Between a quadcopter's metal roof and its strapped-on battery we need a cushion, 500 a year, that keeps the pack off the screw heads while it presses with up to 20 N. From the craft's centre, x aft, the roof is 35 mm wide and has button heads 5.7 mm across and 1.65 mm high at (-50.5, ±15.25), (15, ±15.25) and (68, ±12) mm, which must stay reachable. The roof also has 6.5 mm slots centred on y ±7, from x -42 to 10 and from 20.5 to 49, and a cable tie passes through the right front one.

The pad must stand higher than the 1.65 mm screw heads even when squeezed. I take 3 mm foam, which can lose 1.35 mm before the pack touches steel. Its area is about 2,450 mm², so 20 N presses it with 8 kPa. Soft open-cell foam can go nearly flat under that, so the sheet must be closed-cell, such as EVA, and take at least 15 kPa to squeeze by a quarter. It then loses less than 0.75 mm, and the pack stays clear of the heads.

It is die-cut from adhesive-backed sheet, so every feature is a plain outline. The sides follow the roof at ±17.5 mm. Notches at x 15 clear the middle screw heads by about 0.75 mm, and they fall between the slots, so no thin strip of foam is left there. In front the corners stop short of the two heads, while the middle runs on between them to x -49.5. The rear end, at x 53, stops 12 mm short of the last two heads. The slots repeat those of the roof, which keeps the way open for the cable tie.

The model, in build123d:

```python
"""Battery pad."""

from build123d import *

SIDES = (1, -1)
PAD_T = 3  # keeps the pack off the screw heads
POST_Y = 15.25
MID_POST_X = 15
TOP_HALF = 17.5
SLOT_Y, SLOT_W = 7, 6.5
SLOTS = [(-42, 10), (20.5, 49)]  # from x, to x
PAD_FRONT_X, PAD_END_X, PAD_NOTCH_R = -49.5, 53, 3.6


def rounded(corners):
    """A polygon from (x, y, corner radius), anticlockwise."""
    with BuildSketch() as shape:
        Polygon(*[c[:2] for c in corners], align=None)
        for x, y, radius in corners:
            if radius:
                fillet(shape.vertices().sort_by_distance((x, y, 0))[0], radius)
    return shape.sketch


def both_sides(half):
    """The corners of a symmetric outline from those of its +y half, listed from +x to -x."""
    return half + [(x, -y, r) for x, y, r in reversed(half)]


def battery_slots():
    with BuildSketch() as slots:
        for start, end in SLOTS:
            with Locations(*[((start + end) / 2, s * SLOT_Y) for s in SIDES]):
                SlotOverall(end - start, SLOT_W)
    return slots.sketch


notch = [(MID_POST_X + PAD_NOTCH_R + 1.5, TOP_HALF, 1), (MID_POST_X + PAD_NOTCH_R - 0.5, POST_Y - PAD_NOTCH_R, 3),
         (MID_POST_X - PAD_NOTCH_R + 0.5, POST_Y - PAD_NOTCH_R, 3), (MID_POST_X - PAD_NOTCH_R - 1.5, TOP_HALF, 1)]
rim = both_sides([(PAD_END_X, TOP_HALF, 4), *notch, (-46.8, TOP_HALF, 2), (-46.8, 13, 2), (PAD_FRONT_X, 10.5, 2)])
with BuildPart() as pad:
    with BuildSketch():
        add(rounded(rim))
        add(battery_slots(), mode=Mode.SUBTRACT)
    extrude(amount=PAD_T)

result = pad.part
```
